A vertical ram slides past a carriage plate, and this part ties one of its upper guide blocks to the plate. Datum: the plate's front face (x = 0), the ram's centreline (y = 0), z up.
- Guide block: mounting face at y = −95, centred at x 63, z 149; four M6 threads on a 35 mm square, 8 mm deep.
- Plate: M8 threads 25 mm deep at y −170 and −130, z 149.
- Neighbours not to be touched: a gearbox seat up to z 120, a gearbox and motor from x 89 forward, a corner plate from y −195 outward. All three are mounted after this part and its screws.

The ram pushes or pulls along y with up to 3.5 kN, as estimated for a carriage hitting its buffer. All screws must be reached from the front or the outer side. The part travels at 1.5 m/s, so mass counts. Two per machine, 80 a year.

Three neighbours box this part in, so it is a plain block that stays 1 mm clear of each: 88 deep, 99 wide, 69 high. A solid block of aluminium 6061 weighs about 1.6 kg; steel would weigh nearly three times as much.

Two M8 screws run from the front through the full depth into the plate. Pushed outward, the block wants to tip about its outer edge with 3.5 kN × 63 mm = 220 N m. The screws are 24 and 64 mm from that edge, and at 17 kN of preload each they resist with about 1,500 N m. Sliding is the closer call: at a friction of 0.15 the bare joint holds 2 × 17 kN × 0.15 = 5.1 kN against the 3.5 kN.

The guide block's M6 screws come from the outer side. Their counterbores go 76 mm deep and leave 23 mm under the heads, so ordinary 30 mm screws reach 7 mm into the 8 mm threads. The M8 pair passes midway between the upper and lower M6 bores.

It is sawn from bar, faced on four sides, drilled and painted. The faces toward the plate and the guide block are masked, the counterbores are plugged so that the screw heads seat on bare metal, and the plate stays bare under the block: paint would creep and slacken the screws, and at a friction of 0.1 the joint would hold only 3.4 kN.

The part in CadQuery (millimetres):

```python
"""Upper cheek."""

import cadquery as cq

CLEAR = {4: 4.5, 5: 5.5, 6: 6.6, 8: 9, 10: 11, 12: 13.5, 16: 17.5, 24: 26}  # clearance holes, ISO 273
SINK = {4: (8, 5), 5: (10, 6), 6: (11, 7), 8: (15, 9), 10: (18, 11)}  # counterbores for ISO 4762: diameter, depth

RAIL = {25: dict(w=23, h=22, waist=16.6, pitch=60, screw=6, hole=7, head=11, sink=9, top=40, gap=5.5, block_w=48, block_l=84, steel_l=58, holes=35, deep=8),
        30: dict(w=28, h=26, waist=20.5, pitch=80, screw=8, hole=9, head=14, sink=12, top=45, gap=6, block_w=60, block_l=97.4, steel_l=70, holes=40, deep=10)}
FACE_W = 24
RACK_GAP = 14  # between the carriage plate and the rack on the ram's back
PLATE_HALF = 195
RAM, RAM_RAIL_X = 110, -30
RAM_X = RACK_GAP + FACE_W + RAM / 2
RAM_BLOCKS = (149, -185)
CHEEK_Y = RAM / 2 + RAIL[25]["top"]
FRONT_X = 89
UPPER_CHEEK_Z, UPPER_CHEEK_SCREWS, CHEEK_WALL = (121, 190), [(y, RAM_BLOCKS[0]) for y in (-170, -130)], 23
UPPER_CHEEK_X, UPPER_CHEEK_Y = FRONT_X - 1, PLATE_HALF - 1  # it stands clear of the worm gearbox, its motor and the corner plate

width = UPPER_CHEEK_Y - CHEEK_Y
holes = RAIL[25]["holes"]

cheek = (
    cq.Workplane("XY", origin=(0, -UPPER_CHEEK_Y, UPPER_CHEEK_Z[0]))
    .box(UPPER_CHEEK_X, width, UPPER_CHEEK_Z[1] - UPPER_CHEEK_Z[0], centered=False)
    .copyWorkplane(cq.Workplane("YZ", origin=(UPPER_CHEEK_X, 0, 0)))
    .pushPoints(UPPER_CHEEK_SCREWS)
    .cboreHole(CLEAR[8], *SINK[8])
    .copyWorkplane(cq.Workplane("XZ", origin=(RAM_X + RAM_RAIL_X, -UPPER_CHEEK_Y, RAM_BLOCKS[0])))
    .rarray(holes, holes, 2, 2)
    .cboreHole(CLEAR[6], SINK[6][0], width - CHEEK_WALL)
)

result = cheek
```
